This is the body of an arm joint drive, 800 a year, 50 N m peak. z = 0 is the drive's mounting face, positive toward the output; angles start at the plugs.

From front to back it holds:
- a retainer ring, 64 across, back face at z = -2.45, on six M3 (58 circle, from 30°) and three M2 (58 circle, from 15°);
- a bearing, outer ring 51 x 8, z = -9.5 to -1.5, on a 0.2 shim;
- a bonded reducer, 52 across, z = -23 to -11, keyways at 0° and 180°, z = -16.5;
- a bonded stator, 54 across, z = -42 to -26, keyway at 180°, z = -41;
- a circuit board, 55.6 across, front face at z = -46.5;
- a rear cover at z = -49, four M2 on a 60 circle at ±60° and ±140°.

Keys are 3 mm pins. Plugs need a 15 mm wide way out at the back. The whole must pass a 64.3 mm bore. Heat leaves through the wall.

Everything inside is round and on one axis, so the housing is turned from 6061, which also conducts the motor's heat.

The bores step up toward the back: 52.04 for the reducer, 54.04 for the stator, 56 for the board. Both bonded seats are thus bored from one side, and each part drops in past the wider bore. The bearing seat, 51.02, is bored from the front. Between them stays a lip of 47 mm bore, 1.3 mm thick, which stops the reducer on one face and the bearing's shim on the other.

Outside, 64 mm rims at both ends hold the screw threads. Between them I turn down to 58, which leaves 2 mm over the stator and 3 over the reducer.

At 50 N m the reducer's body reacts with 48. Over its 12 mm long bond that is under 1 MPa of shear, so the radial pins only have to fix the angle. A shallow notch in the rear rim, 43 wide, lets the plugs out with room to spare.

CAD program (build123d, mm):

```python
"""Small housing."""

import math
from build123d import *

PITCH = {2: 0.4, 3: 0.5, 4: 0.7, 5: 0.8, 6: 1, 8: 1.25}
LEAD_IN = 0.5
SLIP = 0.04
NIP = 0.05
SHIM_T = 0.2  # under an output bearing of full width; each shim is picked to its measured ring and pocket, for a nip of 0.03 to 0.06
KEY_PIN_D, KEY_DEPTH = 3, 1  # radial pins in the housings, which stand so deep in the keyways of stators and reducers
BOARD_T = 1.6
SMALL_D = 64
SMALL_END = -49
SMALL_WAIST_D, SMALL_WAIST = 58, (-11.5, -38)
SMALL_MOUNT = (58, 6, 30)
SMALL_COVER_CIRCLE, SMALL_COVER_ANGLES = 60, (60, 140)  # and their mirror images
RETAINER_Z, RETAINER_SCREWS = -2.45, (58, 3, 15)
SMALL_BEARING, SMALL_BEARING_Z, SMALL_SHIM = (35, 51, 8), -9.5, (47, 50.9, SHIM_T)  # sealed crossed roller bearing
REDUCER_D = 52
REDUCER_TOP = -11
REDUCER_KEY_Z, SMALL_KEY_Z = -16.5, -41
SMALL_STATOR = (40, 54, 16)
SMALL_STACK_Z = -42
SMALL_BOARD_D = 55.6
SMALL_BOARD_Z = -46.5
ANKLE_NOTCH = 43


def level(z):
    return Plane.XY.offset(z)


def under(z):
    """The plane at height z, looking down."""
    return Plane((0, 0, z), (1, 0, 0), (0, 0, -1))


def spot(at, way):
    """The face at a point, looking the given way."""
    return Plane(at, z_dir=way)


def polar(r, angle):
    return r * math.cos(math.radians(angle)), r * math.sin(math.radians(angle))


def circle_of(d, count, first):
    return [polar(d / 2, first + 360 * k / count) for k in range(count)]


def paired(r, angles):
    """Points on a circle, at the angles and their mirror images."""
    return [polar(r, way * angle) for way in (1, -1) for angle in angles]


def radial(r, angle, z):
    """The face at a point of a drum about Z, looking outward."""
    return spot((*polar(r, angle), z), (*polar(1, angle), 0))


def outline(corners, bevel=False):
    """A sketch through corners (u, v) or (u, v, size); size is a radius, or with bevel a chamfer."""
    points, ends = [Vector(*c[:2]) for c in corners], []
    with BuildSketch(mode=Mode.PRIVATE) as sketch:
        with BuildLine():
            for k, (corner, point) in enumerate(zip(corners, points)):
                size = corner[2] if len(corner) > 2 else 0
                back, on = (points[k - 1] - point).normalized(), (points[(k + 1) % len(points)] - point).normalized()
                half = math.radians(back.get_angle(on)) / 2
                reach = size if bevel else size / math.tan(half)
                ends.append((point + back * reach, point + on * reach))
                if size and bevel:
                    Line(*ends[-1])
                elif size:
                    ThreePointArc(ends[-1][0], point + (back + on).normalized() * (size / math.sin(half) - size), ends[-1][1])
            for (_, start), (end, _) in zip(ends, ends[1:] + ends[:1]):
                if (end - start).length > 1e-6:
                    Line(start, end)
        make_face()
    face = sketch.sketch.face()
    return Sketch([face if face.normal_at().Z > 0 else -face])


def lathe(profile):
    """The half section of a turned piece, from corners (diameter, z) or (diameter, z, chamfer)."""
    return Plane.XZ * outline([(p[0] / 2, *p[1:]) for p in profile], bevel=True)


def window(u0, u1, v0, v1, radius=0):
    return outline([(u0, v0, radius), (u1, v0, radius), (u1, v1, radius), (u0, v1, radius)])


def disc(d, *points):
    with BuildSketch(mode=Mode.PRIVATE) as sketch:
        with Locations(*points or [(0, 0)]):
            Circle(d / 2)
    return sketch.sketch


def holes(plane, points, *steps):
    """Sinks stepped holes (diameter, depth) into the part being built, from the plane inward."""
    for d, depth in steps:
        extrude(plane * disc(d, *points), -depth, mode=Mode.SUBTRACT)


def tapped(plane, points, d, depth):
    """Blind threads, drilled three pitches deeper."""
    holes(plane, points, (d, depth), (d - PITCH[d], depth + 3 * PITCH[d]))


SMALL_STACK_TOP = SMALL_STACK_Z + SMALL_STATOR[2]
SMALL_LEDGE_D = SMALL_BOARD_D + 0.4
SMALL_BOARD_TOP = SMALL_BOARD_Z - BOARD_T
SMALL_FACE = RETAINER_Z - NIP
SMALL_LIP_D = SMALL_SHIM[0]
SMALL_SEAT_D = SMALL_BEARING[1] + SLIP / 2
SMALL_COVER_SCREWS = paired(SMALL_COVER_CIRCLE / 2, SMALL_COVER_ANGLES)
MOTOR_CASE = [
    (SMALL_WAIST_D, SMALL_WAIST[1]), (SMALL_D, SMALL_WAIST[1]), (SMALL_D, SMALL_END),
    (SMALL_LEDGE_D, SMALL_END), (SMALL_LEDGE_D, SMALL_BOARD_Z), (SMALL_STATOR[1] + SLIP, SMALL_BOARD_Z, 0.3), (SMALL_STATOR[1] + SLIP, SMALL_STACK_TOP)]
SMALL_HOUSING = [
    (SMALL_SEAT_D, SMALL_FACE, LEAD_IN), (SMALL_D, SMALL_FACE, 0.3), (SMALL_D, SMALL_WAIST[0]), (SMALL_WAIST_D, SMALL_WAIST[0]), *MOTOR_CASE,
    (REDUCER_D + SLIP, SMALL_STACK_TOP, 0.3), (REDUCER_D + SLIP, REDUCER_TOP), (SMALL_LIP_D, REDUCER_TOP), (SMALL_LIP_D, SMALL_BEARING_Z - SHIM_T), (SMALL_SEAT_D, SMALL_BEARING_Z - SHIM_T)]
REDUCER_KEYS = [radial(REDUCER_D / 2 - KEY_DEPTH, angle, REDUCER_KEY_Z) for angle in (0, 180)]
SMALL_KEY = radial(SMALL_STATOR[1] / 2 - KEY_DEPTH, 180, SMALL_KEY_Z)
profile = SMALL_HOUSING
mount = SMALL_MOUNT
retainer_screws = RETAINER_SCREWS
keys = REDUCER_KEYS

face = level(profile[0][1])
with BuildPart() as housing:
    revolve(lathe(profile), Axis.Z)
    tapped(face, circle_of(*mount), 3, 6)
    tapped(face, circle_of(*retainer_screws), 2, 5.5)
    tapped(under(SMALL_END), SMALL_COVER_SCREWS, 2, 5.5)
    for tip in (*keys, SMALL_KEY):
        extrude(tip * disc(KEY_PIN_D), 8, mode=Mode.SUBTRACT)
    extrude(level(SMALL_BOARD_TOP) * window(0, SMALL_D, -ANKLE_NOTCH / 2, ANKLE_NOTCH / 2), -2, mode=Mode.SUBTRACT)  # way of the plugs

result = housing.part
```
